Two identical end walls carry a robot controller's case, 202 mm deep and 424 mm high, and stand on a shelf as its legs. Measured from the wall's foot and middle, M4 screws hold it to the shelf at ±65 mm, 16 mm in from the outer face; a hood fixes at the same places on top and lifts the whole 19 kg by its handles. A front panel takes two M4 screws 240 mm apart, centred 258 mm up, 18 mm in. A floor tray, 196 mm deep, joins 92 mm up; cables pass beneath it. Inside lies a slotted screen, 176 x 314 mm, centred 255 mm up. A fan draws about 21 m³/h through each wall, and drips must stay out. One hundred a year.

One sheet can be wall, leg and vent together. I use 1.5 mm DC01, which stretches well enough for louvres. It is punched, louvres included, and bent.

Flanges on all four edges stiffen it: 36 mm at the sides, 26 mm at top and bottom. The bottom flange takes the shelf screws. The top and front flanges carry M4 rivet nuts, since 1.5 mm is too thin for a thread that lifts 19 kg. Corner reliefs keep the bends from tearing. The outside depth is 199 mm, so hood and front fit over it.

Thirteen louvres, 98 mm long at 20 mm pitch, open downward against drips. Each opens about 3.5 mm, together some 42 cm², so 21 m³/h enters at about 1.4 m/s.

A 150 x 62 mm opening below the tray passes the cables and leaves two legs, joined by a low strip along the shelf. Six holes hold the screen.

Without fixing holes nothing could be screwed to the wall, nor the wall to the shelf, so it has 14. Two of 4.5 mm are in the bottom flange and two of 6 mm for rivet nuts in the top one, all at ±65 mm and 16 mm in from the outer face. Each side flange has two of 6 mm, 138 and 378 mm up and 18 mm in, since either side can be the front. The screen's M3 screws pass through six of 3.4 mm in the wall: at ±82 mm, 103 and 406 mm up, and 82 mm to the right of the middle, seen from outside, 205 and 305 mm up.

CAD program (CadQuery, mm):

```python
"""Controller end. x runs from the wall's middle and y up from its foot; the outer face is at z = 1.5."""

import cadquery as cq

BOX_DEEP = 202
BOX_HIGH = 424
BOX_T = 1.5
BOX_FLANGE = 36
LOUVRE, LOUVRE_PITCH, LOUVRES, LOUVRE_X, LOUVRE_Z = (98, 12, 5), 20, 13, 16, 133
BOX_ARCH, BOX_ARCH_Z = (150, 62, 16), 45
SCREEN_SCREWS = ((-82, 103), (82, 103), (82, 205), (82, 305), (-82, 406), (82, 406))
DOWN = (0, 0, -1)


def edge_flange(at, out, up, t, high, length):
    """A flange bent from a panel's edge. at: the middle of the bend's start, on the panel's outer face."""
    plane = cq.Plane(at, out, cq.Vector(out).cross(cq.Vector(up)))
    return (
        cq.Workplane(plane)
        .moveTo(-t, 0)
        .lineTo(0, 0)
        .tangentArcPoint((2 * t, 2 * t), relative=False)
        .lineTo(2 * t, high)
        .lineTo(t, high)
        .lineTo(t, 2 * t)
        .tangentArcPoint((0, t), relative=False)
        .lineTo(-t, t)
        .close()
        .extrude(length / 2, both=True)
    )


def louvre_hood():
    """The room under one louvre: open along its lower edge, falling to the other three."""
    long, wide, high = LOUVRE
    ends = (
        cq.Workplane("XZ")
        .polyline([(-long / 2, 0), (long / 2, 0), (long / 2 - high, high), (high - long / 2, high)])
        .close()
        .extrude(wide, both=True)
    )
    return (
        cq.Workplane("YZ")
        .polyline([(-wide / 2, 0), (wide / 2, 0), (-wide / 2, high)])
        .close()
        .extrude(long / 2, both=True)
        .intersect(ends)
    )


LOUVRE_PLACES = [(LOUVRE_X, LOUVRE_Z + k * LOUVRE_PITCH) for k in range(LOUVRES)]


def make_controller_end():
    wide, high, middle = BOX_DEEP - 6 * BOX_T, BOX_HIGH - 5 * BOX_T, (BOX_HIGH - BOX_T) / 2
    end = cq.Workplane("XY", origin=(0, middle, 0)).rect(wide, high).extrude(BOX_T)

    # corner reliefs
    end = end.cut(
        cq.Workplane("XY", origin=(0, middle, 0))
        .rarray(wide, high, 2, 2)
        .rect(4 * BOX_T, 4 * BOX_T)
        .extrude(BOX_T)
    )

    for s in (-1, 1):
        end = end.union(
            edge_flange((s * wide / 2, middle, BOX_T), (s, 0, 0), DOWN, BOX_T, BOX_FLANGE, high - 4 * BOX_T)
        )
        end = end.union(
            edge_flange((0, middle + s * high / 2, BOX_T), (0, s, 0), DOWN, BOX_T, 26, wide - 4 * BOX_T)
        )

    end = end.cut(
        cq.Workplane("XY", origin=(0, BOX_ARCH_Z, 0))
        .rect(*BOX_ARCH[:2])
        .extrude(BOX_T)
        .edges("|Z")
        .fillet(BOX_ARCH[2])
    )

    hood = louvre_hood()
    for x, y in LOUVRE_PLACES:
        end = end.union(hood.translate((x, y, BOX_T))).cut(hood.translate((x, y, 0)))

    # M4 screws into the shelf
    end = end.cut(
        cq.Workplane("XZ", origin=(0, BOX_T, BOX_T - 16))
        .pushPoints([(-65, 0), (65, 0)])
        .circle(4.5 / 2)
        .extrude(BOX_T + 0.5)
    )
    # rivet nuts M4 for the hood
    end = end.cut(
        cq.Workplane("XZ", origin=(0, BOX_HIGH - BOX_T, BOX_T - 16))
        .pushPoints([(-65, 0), (65, 0)])
        .circle(6 / 2)
        .extrude(BOX_T + 0.5)
    )
    # rivet nuts M4 for the front panel; either side can be the front
    end = end.cut(
        cq.Workplane("YZ", origin=(0, 0, BOX_T - BOX_FLANGE / 2))
        .pushPoints([(138, 0), (378, 0)])
        .circle(6 / 2)
        .extrude(BOX_DEEP / 2, both=True)
    )
    # M3 screws into the screen
    end = end.cut(
        cq.Workplane("XY")
        .pushPoints(SCREEN_SCREWS)
        .circle(3.4 / 2)
        .extrude(BOX_T)
    )
    return end


result = make_controller_end()
```
